Three infrared lamps on a toy quadcopter look for walls, and stray light from each must not enter the milky plastic around it. The lamp is 3.0 across and stands 4.2 above its 3.8 flange; measured from that flange, the outer skin lies 6.4 to 6.8 away on the axis, and the lamp looks out through a 4.6 round hole in it. Three to a craft make 600,000 a year, with no load but the knocks of a fall.

What is needed is a dark tube between lamp and skin. Black PA6 is tough enough for a wall of about 0.6, and at 600,000 a year a small mould with a plain core pin makes it cheaply.

The bore of 3.16 slips over the lamp with 0.08 all round, and the tube's end rests on the lamp's flange. The outside is 4.4, so it enters the 4.6 hole with 0.1 all round, enough for a dab of silicone.

A length of 7.4 brings the mouth 0.6 to 1.0 past the skin on the axis, so the beam leaves beyond most of the wall's thickness. It also runs 3.2 past the lamp's tip, which limits light from the tip's centre to about 26° off the axis. The inner end has a small chamfer outside to find the hole.

The model, in CadQuery:

```python
"""Emitter shroud. A black tube over a 3 mm lamp, which keeps its beam off the milky plastic around it."""

import cadquery as cq

GAP = 0.2  # seams and slides
EYE_D = 4.6
EYE_X = (40.2, 47.6)

long, r, bore = EYE_X[1] - EYE_X[0], (EYE_D - GAP) / 2, 1.58
shroud = (
    cq.Workplane("XZ")
    .polyline([(bore, 0), (r - 0.2, 0), (r, 0.3), (r, long), (bore, long)])
    .close()
    .revolve(360, (0, 0, 0), (0, 1, 0))
)

result = shroud
```
